An IP65 electronics box is a welded aluminium tub, 256 mm wide, folded to a U with outside corners of 4 mm radius, under a flat rim whose underside is 151 mm above the tub's; this part closes one of its ends. From the middle of the bottom edge it takes, on each side, M25 fittings at 85 across and 117 up and at 48 and 53, and M12 fittings at 40 and 117, 111 and 15, and 48 and 89, plus one M20 vent at 0 and 117. All have 10 mm of thread and inside nuts up to 5 mm thick, the four at 48 across are sockets for angled plugs that are pushed on by hand, each with a flat that keeps it from turning in the wall, and 400 walls are needed a year.

Eleven fittings have to seal on this wall, so it should be flat, without folds near their seats. I make it a plain plate of 5052, which welds to tub and rim.

At 3 mm it is stiff enough to push plugs on by hand, and together with a 5 mm nut it uses 8 of the fittings' 10 mm of thread. The holes are 0.4 mm over thread size: 25.4, 20.4 and 12.4 mm. That lets a fitting drop in after powder coating, while its seal still covers the edge. In round holes the four sockets at 48 across could turn, and their angled plugs with them, so each of these four holes has a flat on the side toward the wall's middle. The brief gives neither depth nor side of the sockets' own flats: I ask for sockets with a flat 1 mm deep in the thread, opposite the plug's cable, which then points away from the wall's middle. If the chosen sockets' flats have another depth, SOCKET_FLAT has to follow before the laser cuts. The holes' flats lie 0.2 mm farther out than the sockets', at 11.7 and 5.2 mm from the centre. Even when a socket shifts by its 0.2 mm of play, they reach 0.6 mm inside the thread's radius, and so stop it from turning.

The outline is 256 x 151 mm. Its lower corners have the tub's 4 mm radius, so the weld runs round the bend without a gap; the upper corners are square under the rim. Everything is cut by laser in one pass, so the hole pattern needs no drilling jig.

CAD program (OpenSCAD, mm):

```openscad
// Box end wall.

$fn = 96;

RESISTOR_LEAD_Z = 390;
BOX_X = 128;
BOX_Z = 375;
BOX_TOP = 526;
BOX_T = 2;
WALL_T = 3;
GLAND_Z = 492;
MULTI_X = 85;
SINGLE_X = 40;
// the motors' plugs and the resistors' glands
SOCKET_X = 48;
POWER_Z = 428;
FEEDBACK_Z = 464;
RESISTOR_GLAND_X = 111;
SOCKET_FLAT = 1;  // depth of the flat in a socket's thread
FLAT_PLAY = 0.2;  // the gap between it and the hole's flat
THREAD_PLAY = 0.4;  // added to a thread's diameter for its hole

module both_sides() {
    children();
    mirror([1, 0]) children();
}

module outline() {
    r = 2 * BOX_T;
    hull() {
        both_sides() translate([BOX_X - r, BOX_Z + r]) circle(r);
        translate([-BOX_X, BOX_Z + r]) square([2 * BOX_X, BOX_TOP - BOX_Z - r]);
    }
}

module gland(x, z, thread) {
    translate([x, z]) circle(d = thread + THREAD_PLAY);
}

// flats toward the wall's middle keep the sockets from turning
module socket(z, thread) {
    flat_x = SOCKET_X - thread / 2 + SOCKET_FLAT - FLAT_PLAY;
    difference() {
        gland(SOCKET_X, z, thread);
        translate([flat_x - 2, z - thread / 2]) square([2, thread]);
    }
}

// drawn in x and z, extruded toward -y
translate([0, WALL_T, -BOX_Z])
rotate([90, 0, 0])
linear_extrude(WALL_T)
difference() {
    outline();
    both_sides() {
        gland(MULTI_X, GLAND_Z, 25);
        gland(SINGLE_X, GLAND_Z, 12);
        gland(RESISTOR_GLAND_X, RESISTOR_LEAD_Z, 12);
        socket(POWER_Z, 25);
        socket(FEEDBACK_Z, 12);
    }
    gland(0, GLAND_Z, 20);
}
```
